Design the backbone of an indoor robot's base, 1,000 a year; positions are in mm from the floor under the drive axle, x rearward. A battery of 220 × 142 × 84 and 4.9 kg lies in it and slides out rearward, held by a bar with M5 screws at x 125, y ±84, z 82. Two pivot blocks screw on from below against z 63, with M6 at x 48 and 76, y ±84, and bring up 600 N together. A deck rests at z 184, with M5 at x −180, −90 and 62, y ±118. The front platform bolts on at x −100, y ±81, z 83, and the rear bumper's rail at x 246, y ±25, z 46. The floor also takes the battery's strap, with M4 at x −60 and 20, y ±84; an outrigger from below, with M5 at x 101, y ±84; and two floor sensors, with M3 at x 222, y ±36 and ±64. Stops for the wheel carriers hang under the deck's seats on M6 screws at x −21 and 145, y ±134. Below z 120, swinging wheel carriers leave ±115 of width and their castors sweep a radius of 61 round x 172, y ±134; motor and brake leads must pass the sides at x 0, z 88 and 150, a contactor's leads the left side (−y) at x −128, z 150, and bare hands reach underneath on damp floors.

The battery needs a trough, the deck a shelf on each side, and the pivots a stiff place between. One bent channel gives all three: 3 mm DC01 steel, laser-cut, bent and zinc-plated against damp. It is 206 wide outside, runs from z 63 to 184, and turns its flanges outward under the deck.

The pivot blocks bear close under the walls, so their load enters these almost directly. If 300 N crosses a wall at its 70 mm window, the 24 mm strip above carries 150 N × 35 mm over 288 mm³, about 18 MPa. The windows therefore cost little strength and save 0.4 kg. Holes of 26 mm pass the leads in bushes.

Four tabs are bent from the floor: a bulkhead for the platform, two ears for the battery bar and one for the rear rail. The floor narrows to a tongue on its way to that rail. Clinch nuts give threads in thin sheet. Every cut edge but those of the round holes is brushed to 0.3 mm for the hands. To brush only edges over 32 mm long and below z 97 would leave the 24 mm sides of the rail's tab sharp, which hangs lowest, and the walls' rear ends above z 122, on both sides of the battery's way out.

The part in CadQuery (millimetres):

```python
"""Chassis. A channel round the battery. Its walls reach forward over the platform and back over the rockers, and its floor runs on to the rear rail."""

import cadquery as cq

FAR = 400  # beyond the skin on every side
EDGE_Z = 46
CARRIER_Y = 134
PIVOT_X = 62
BLOCK_SCREW = (14, 84)
ROCKER_STOP_X = 83
PAN_Z, PLATFORM_Z, CHASSIS_T, CHASSIS_Y = 63, 100, 3, 103  # the chassis is a channel that is open to the rear
PAN_TOP, PLATFORM_TOP = PAN_Z + CHASSIS_T, PLATFORM_Z + CHASSIS_T
PAN_XS, WALL_XS, WALL_STEP_Z, FLANGE_YS, FLANGE_STEP_X, TONGUE_Y = (-94, 112), (-195, 153), 122, (130, 148), -40, 72
BULKHEAD_X, BULKHEAD_Y, BULKHEAD_ZS, BULKHEAD_SCREW = -100, 90, (70, 96), (81, 83)  # platform and chassis are screwed together here
WALL_WINDOWS, WALL_WAYS, CONTACTOR_WAY = [(-52, 125, 54, 70), (66, 125, 70, 70)], [(0, 88), (0, 150)], (-128, 150)  # the ways are for each motor's and brake's leads
RAIL_T = 3
RAIL_H = 20
RAIL_CORNERS = [(-274, 55, 33), (-255, 198, 86), (-85, 220, 33), (85, 220, 33), (233, 202.5, 86), (249, 55, 33)]  # its outer face: x, y, radius
RAIL_TAB_W = 80
RAIL_SCREW_Y = 25
OUTRIGGER_X = 101
OUTRIGGER_SCREW_Y = 84
EDGE_BREAK = 0.3  # on the steel that a hand meets under the base
DECK_Z = 184
DECK_SCREWS = [(x, side * 118) for x in (-180, -90, PIVOT_X) for side in (-1, 1)]
BATTERY = (220, 142, 84)
BATTERY_X = 15
BATTERY_REAR = BATTERY_X + BATTERY[0] / 2
STRAP_X = -20
STRAP_W = 100
STRAP_SCREW_Y = 84
BATTERY_BAR_H = 20
BATTERY_BAR_SCREW = (84, 82)
CLIFF_AT = [(x, side * y, z) for x, y, z in ((-250, 58, PLATFORM_Z), (222, 50, PAN_Z)) for side in (-1, 1)]  # they hang under the plates, and look at the floor
CLIFF_HOLES = 28
RISER_D = 26
CLEAR = {3: 3.4, 4: 4.5, 5: 5.5, 6: 6.6}  # clearance holes, ISO 273 medium
CLINCH = {3: 4.2, 4: 5.4, 5: 6.4, 6: 8.7}  # holes for self-clinching nuts
SIDES = (-1, 1)


def both(points):
    """Each point (x, y, ...) on the left and on the right."""
    return [(x, side * y, *rest) for x, y, *rest in points for side in SIDES]


def grid(centre, pitch):
    return [(centre[0] + i * pitch[0] / 2, centre[1] + j * pitch[1] / 2) for i in SIDES for j in SIDES]


def bend(piece, at, radius):
    """Rounds the edge whose middle lies at the given point."""
    return piece.edges(cq.selectors.NearestToPointSelector(at)).fillet(radius)


def tab(width, top, end, d, centres):
    """A flange of a level plate whose upper face lies at top. Its outer face is at x = 0, and it ends at the height end; centres of its holes are (y, z)."""
    inner, outer = (top, top - CHASSIS_T) if end > top else (top - CHASSIS_T, top)
    root = -2 * CHASSIS_T - 1
    flange = (
        cq.Workplane("XZ", origin=(0, width / 2, 0))
        .polyline([(root, inner), (-CHASSIS_T, inner), (-CHASSIS_T, end), (0, end), (0, outer), (root, outer)])
        .close()
        .extrude(width)
    )
    flange = bend(flange, (-CHASSIS_T, 0, inner), CHASSIS_T)
    flange = bend(flange, (0, 0, outer), 2 * CHASSIS_T)
    flange = flange.newObject(cut_edges(flange)).chamfer(EDGE_BREAK)
    return flange.cut(cq.Workplane("YZ").pushPoints(centres).circle(d / 2).extrude(-CHASSIS_T))


ROCKER_STOPS = both([(PIVOT_X + end * ROCKER_STOP_X, CARRIER_Y) for end in SIDES])
BLOCK_SCREWS = both([(PIVOT_X + end * BLOCK_SCREW[0], BLOCK_SCREW[1]) for end in SIDES])
STRAP_SCREWS, OUTRIGGER_SCREWS = grid((STRAP_X, 0), (STRAP_W - 20, 2 * STRAP_SCREW_Y)), both([(OUTRIGGER_X, OUTRIGGER_SCREW_Y)])
CLIFF_SCREWS = [(x, y + side * CLIFF_HOLES / 2) for x, y, z in CLIFF_AT for side in SIDES]
BULKHEAD_SCREWS = [(side * BULKHEAD_SCREW[0], BULKHEAD_SCREW[1]) for side in SIDES]
FLANGE_Z = DECK_Z - CHASSIS_T
RAIL_REAR = RAIL_CORNERS[-1][0] - RAIL_T


def cut_edges(piece):
    """Both sides of a plate's cut edges, to be broken. Round holes stay square, for the clinch nuts."""
    edges = []
    for edge in piece.edges().vals():
        middle = edge.positionAt(0.5)
        ways = [face.normalAt(middle) for face in edge.ancestors(piece.val(), "Face").Faces()]
        if ways[0].dot(ways[-1]) < 0.5 and not edge.IsClosed():
            edges.append(edge)
    return edges


def floor_piece(half, end):
    """Runs on from the channel's floor to x = end. It reaches 1 into the channel, and so fills the broken edge there."""
    start = PAN_XS[1] - 1
    return (
        cq.Workplane("XY", origin=(start, 0, PAN_Z))
        .box(end - start, 2 * half, CHASSIS_T, centered=(False, True, False))
        .edges()
        .chamfer(EDGE_BREAK)
    )


(front, rear), (narrow, wide), (bar_y, bar_z) = WALL_XS, FLANGE_YS, BATTERY_BAR_SCREW
inside_y = CHASSIS_Y - CHASSIS_T
chassis = (
    cq.Workplane("YZ", origin=(front, 0, 0))
    .polyline([
        (-wide, FLANGE_Z), (-CHASSIS_Y, FLANGE_Z), (-CHASSIS_Y, PAN_Z), (CHASSIS_Y, PAN_Z), (CHASSIS_Y, FLANGE_Z), (wide, FLANGE_Z),
        (wide, DECK_Z), (inside_y, DECK_Z), (inside_y, PAN_TOP), (-inside_y, PAN_TOP), (-inside_y, DECK_Z), (-wide, DECK_Z),
    ])
    .close()
    .extrude(rear - front)
)
for side in SIDES:
    for y, z, radius in (
        (CHASSIS_Y, PAN_Z, 2 * CHASSIS_T),
        (inside_y, PAN_TOP, CHASSIS_T),
        (inside_y, DECK_Z, 2 * CHASSIS_T),
        (CHASSIS_Y, FLANGE_Z, CHASSIS_T),
    ):
        chassis = bend(chassis, ((front + rear) / 2, side * y, z), radius)

chassis = chassis.cut(
    cq.Workplane("XY", origin=(-FAR, 0, 0))
    .box(PAN_XS[0] + FAR, 2 * FAR, PLATFORM_TOP, centered=(False, True, False))
    .edges(cq.selectors.NearestToPointSelector((PAN_XS[0], 0, PLATFORM_TOP)))
    .fillet(4)
)
chassis = chassis.cut(
    cq.Workplane("XY", origin=(PAN_XS[1], 0, 0))
    .box(FAR, 2 * FAR, WALL_STEP_Z, centered=(False, True, False))
    .edges(cq.selectors.NearestToPointSelector((PAN_XS[1], 0, WALL_STEP_Z)))
    .fillet(8)
)
for x, z, length, height in WALL_WINDOWS:
    chassis = chassis.cut(cq.Workplane("XY", origin=(x, 0, z)).box(length, 2 * FAR, height).edges("|Y").fillet(12))
chassis = chassis.cut(cq.Workplane("XZ", origin=(0, FAR, 0)).pushPoints(WALL_WAYS).circle(RISER_D / 2).extrude(2 * FAR))
chassis = chassis.cut(
    cq.Workplane("XZ", origin=(0, -CHASSIS_Y + 1.5 * CHASSIS_T, 0))
    .pushPoints([CONTACTOR_WAY])
    .circle(RISER_D / 2)
    .extrude(3 * CHASSIS_T)
)
for side in SIDES:  # the flanges are narrower in front
    chassis = chassis.cut(
        cq.Workplane("XY", origin=(0, 0, PAN_Z))
        .polyline([(-FAR, side * narrow), (FLANGE_STEP_X - 18, side * narrow), (FLANGE_STEP_X, side * wide), (FLANGE_STEP_X, side * FAR), (-FAR, side * FAR)])
        .close()
        .extrude(DECK_Z)
    )
chassis = chassis.newObject(cut_edges(chassis)).chamfer(EDGE_BREAK)  # channel, floor pieces and tabs are each broken before they join

chassis = chassis.union(floor_piece(TONGUE_Y, RAIL_REAR - 2 * CHASSIS_T))  # the tongue
chassis = chassis.union(floor_piece(bar_y + BATTERY_BAR_H / 2, BATTERY_REAR - 2 * CHASSIS_T))  # an ear for each end of the battery's bar
chassis = chassis.union(
    tab(2 * BULKHEAD_Y, PAN_TOP, BULKHEAD_ZS[1], CLINCH[5], BULKHEAD_SCREWS)
    .rotate((0, 0, 0), (0, 0, 1), 180)
    .translate((BULKHEAD_X, 0, 0))
)
for side in SIDES:
    chassis = chassis.union(
        tab(BATTERY_BAR_H, PAN_TOP, bar_z + BATTERY_BAR_H / 2, CLINCH[5], [(0, bar_z)])
        .translate((BATTERY_REAR, side * bar_y, 0))
    )
chassis = chassis.union(
    tab(RAIL_TAB_W, PAN_TOP, EDGE_Z - RAIL_H / 2, CLEAR[4], [(side * RAIL_SCREW_Y, EDGE_Z) for side in SIDES])
    .translate((RAIL_REAR, 0, 0))
)
for d, centres in (
    (CLINCH[6], BLOCK_SCREWS),
    (CLINCH[5], OUTRIGGER_SCREWS + DECK_SCREWS),
    (CLINCH[4], STRAP_SCREWS),
    (3, CLIFF_SCREWS[4:]),
    (CLEAR[6], ROCKER_STOPS),
):
    chassis = chassis.cut(cq.Workplane("XY", origin=(0, 0, PAN_Z)).pushPoints(centres).circle(d / 2).extrude(DECK_Z))

result = chassis
```
